In a folding chair, this link steadies a side frame by joining a crossed bar to a leg. It turns on a 6 mm rivet at the bar and on a 9 mm nylon collar at the leg, 149.4 mm away; the two pivots are parallel, and the link's mid-plane at the leg lies 19.6 mm further out than at the bar, with 5.6 mm of room along the collar. It carries up to 800 N of thrust outdoors and also ends the folding: its end at the rivet, 143 mm from the bars' crossing, must meet the edge of the other bar, 15 mm from that bar's centre line, when the bars stand 10° apart. We need 40,000 a year.

The stop fixes the width. At 10° the rivet is 143 × sin 10° = 25 mm from the other bar's centre line, and 15 mm of that is bar. A round end of 10 mm radius fills the rest, so the link is a 20 mm strip.

Strip 5 mm thick fits the collar with room for coat and play. A progressive die pierces, trims and cranks it from 5052-H32, which bends without cracking at the 5 mm inside radius used here. Two bends of about 11° make the 19.6 mm step. The strip stays flat for 25 mm from each hole, so that washers and heads bear squarely.

If both pivots share the couple from the step, each end takes 800 N × 9.8 mm = 7.8 Nm. That is 94 MPa in the full strip, and more may arise beside the 9.4 mm hole, so that end needs a load test. The rivet hole is 6.4 mm.

The model, in CadQuery:

```python
"""Cranked link."""

from math import acos, asin, atan2, cos, dist, sin
import cadquery as cq

LEG_X = 258
AXLE_Z = 45
LINK_Z = 370
BAR_T = 18
BAR_CENTRE = 329
BAR_LINK = 472
SLOPE = acos(LEG_X / BAR_CENTRE)
WASHER_T = 1.6
RIVET_HOLE = 6.4
LINK_W, LINK_T, LINK_FLAT = 20, 5, 25  # a cranked link is flat so far from each hole
PIN_HOLE = 9.4
CRANK = BAR_T + WASHER_T  # the link's bar stands so much further in than the bar it crosses
KNEE_X, KNEE_Z = (BAR_LINK - BAR_CENTRE) * cos(SLOPE), AXLE_Z + BAR_LINK * sin(SLOPE)  # a link's rivet
LINK_L = dist((KNEE_X, KNEE_Z), (LEG_X, LINK_Z))


def straights(guides):
    """The straight runs of a line led round guides (x, y, r); r is positive where a guide lies to the line's left."""
    runs = []
    for (x0, y0, r0), (x1, y1, r1) in zip(guides, guides[1:]):
        way = atan2(y1 - y0, x1 - x0) - asin((r1 - r0) / dist((x0, y0), (x1, y1)))
        runs.append(((x0 + r0 * sin(way), y0 - r0 * cos(way)), (x1 + r1 * sin(way), y1 - r1 * cos(way))))
    return runs


def strip(guides, thickness):
    """The edge face of a strip whose middle is led round such guides."""
    right = straights([(x, y, r + thickness / 2) for x, y, r in guides])
    left = straights([(x, y, r - thickness / 2) for x, y, r in guides])
    edge = cq.Workplane("XZ").moveTo(*right[0][0]).lineTo(*right[0][1])
    for start, end in right[1:]:
        edge = edge.tangentArcPoint(start, relative=False).lineTo(*end)
    edge = edge.lineTo(*left[-1][1]).lineTo(*left[-1][0])
    for start, end in reversed(left[:-1]):
        edge = edge.tangentArcPoint(end, relative=False).lineTo(*start)
    return edge.close()


def link_guides(crank):
    """A link seen on edge, with its rivet hole at the origin."""
    r = 1.5 * LINK_T
    bends = [(LINK_FLAT, r, r), (LINK_L - LINK_FLAT, crank - r, -r)]
    return [(-LINK_W / 2, 0, 0), *bends, (LINK_L + LINK_W / 2, crank, 0)]


outline = (
    cq.Workplane("XY")
    .moveTo(LINK_L / 2, 0)
    .slot2D(LINK_L + LINK_W, LINK_W)
    .moveTo(0, 0)
    .circle(RIVET_HOLE / 2)
    .moveTo(LINK_L, 0)
    .circle(PIN_HOLE / 2)
    .extrude(2 * CRANK, both=True)
)

link = strip(link_guides(CRANK), LINK_T).extrude(LINK_W, both=True).intersect(outline)

result = link
```
